- Ties the cup of a small strain wave gear to a robot's fork, and carries the inner ring of the wrist bearing.
- Datum: floor of a 20 mm socket in the fork's cheek, z = 0, z toward the gear. The socket's rim, at z = 3.2, presses on the bearing.
- Bearing: 20 x 32 x 7, from z = 3.2 to 10.2; its inner ring must be clamped.
- Cheek: on a 14.5 mm circle, six M2.5 screws (first at 30 degrees) and three 2 mm dowel holes (first at 0).
- Cup: boss 17.5 mm, seated at z = 11.7; on a 12.5 mm circle, six M2 screws (first at 0) and three 2 mm holes for coiled pins (first at 30). Its flexing wall begins at z = 13.2.
- The wrist turns round the hub with a 27 mm bore beyond the bearing.
- Torque 12 N m, both ways, with no play. 200 a year.

Six M2 screws cannot carry 12 N m by friction: at 1.5 kN each they hold 6 x 1,500 x 0.12 x 6.25 mm = 6.8 N m. So pins carry it. Each of the three coiled pins takes 12 / (3 x 0.00625) = 640 N, against 1.75 kN in shear. On the cheek's side each dowel takes 552 N, or 176 MPa.

The hub is turned from stainless 303, which needs no coating on its fits, then tapped and reamed from both ends. The holes from the two ends overlap in plan, so they are kept short and do not meet in the 12.5 mm length.

A 23.5 mm flange presses the bearing's inner ring onto the socket's rim. The foot stops 0.2 mm above the socket's floor, so the screws always clamp the ring. The flange ends 0.5 mm before the cup's flexing wall. A recess 1 mm deep centres the boss. The middle has a blind 6 mm bore.

The part in OpenSCAD (millimetres):

```openscad
// J5 hub. z points toward the gear, as in the brief, but the socket's floor lies at z = -28.2 here, and the hub's foot at -28.

$fn = 96;
eps = 0.01;

PITCH = [[2, 0.4], [2.5, 0.45]];  // ISO 261
FIT = 0.03;  // off the diameter of a pilot, or of a seat that is bonded
GRIP = 0.02;  // off the hole for a pin that is driven in, and on the seat of a crossed roller bearing
LEAD_IN = 0.4;  // chamfer at the foot
RIM_CHAMFER = 0.3;

GEAR_DROP = 17.2;
GEAR_BOSS = 17.5;
GEAR_BOSS_PCD = 12.5;
GEAR_BOSS_SCREWS = 6;
GEAR_BOSS_SCREW = 2;
BOSS_SEAT = 1;  // depth of the recess that centres a cup
WRIST_W = 50;
J5_SEAT = 0.7;
J5_BEARING_Z = -18;
J5_HUB_PCD = 14.5;
J5_HUB_END = -28;
SPRING_PIN = 2;  // ISO 8748: hole; it has no play, though the bought cup's holes lie a little off the hub's

J5_BOSS = J5_SEAT - GEAR_DROP;
HUB_D = 20;
FLANGE_D = 23.5;
BORE_D = 6;
FLOOR_T = 3;

module bolt_circle(pcd, count, start = 0) {
    for (k = [0 : count - 1])
        rotate([0, 0, start + 360 * k / count])
            translate([pcd / 2, 0, 0])
                children();
}

// A round cutter that hangs from z = 0
module hanging(d, depth) {
    translate([0, 0, -depth])
        cylinder(d = d, h = depth + eps);
}

// Threads are drawn at their major diameter. Under a blind thread or reamed hole the drill has gone deeper.
module tapped(size, depth) {
    pitch = lookup(size, PITCH);
    hanging(size, depth);
    hanging(size - pitch, depth + 1.6 * pitch);
}

module reamed(d, depth) {
    hanging(d, depth);
    hanging(d - 0.2, depth + 0.55);
}

module j5_hub_section() {
    foot_r = (HUB_D - FIT) / 2;
    flange_r = FLANGE_D / 2;
    seat_r = (GEAR_BOSS + FIT) / 2;
    top = J5_BOSS + BOSS_SEAT;
    polygon([
        [0, J5_HUB_END],
        [foot_r - LEAD_IN, J5_HUB_END],
        [foot_r, J5_HUB_END + LEAD_IN],
        [foot_r, -WRIST_W / 2 - 0.5],
        [HUB_D / 2, -WRIST_W / 2],
        [HUB_D / 2, J5_BEARING_Z],
        [flange_r, J5_BEARING_Z],
        [flange_r, top - RIM_CHAMFER],
        [flange_r - RIM_CHAMFER, top],
        [seat_r + RIM_CHAMFER, top],
        [seat_r, top - RIM_CHAMFER],
        [seat_r, J5_BOSS],
        [BORE_D / 2, J5_BOSS],
        [BORE_D / 2, J5_HUB_END + FLOOR_T],
        [0, J5_HUB_END + FLOOR_T]
    ]);
}

difference() {
    rotate_extrude() j5_hub_section();

    // Cup side: screws, and between them the pins that carry J5's torque
    translate([0, 0, J5_BOSS]) {
        bolt_circle(GEAR_BOSS_PCD, GEAR_BOSS_SCREWS) tapped(GEAR_BOSS_SCREW, 4.4);
        bolt_circle(GEAR_BOSS_PCD, 3, 30) reamed(SPRING_PIN, 4);
    }

    // Foot: bolts and dowels
    translate([0, 0, J5_HUB_END]) mirror([0, 0, 1]) {
        bolt_circle(J5_HUB_PCD, 6, 30) tapped(2.5, 5);
        bolt_circle(J5_HUB_PCD, 3) reamed(2 - GRIP, 3.5);
    }
}
```
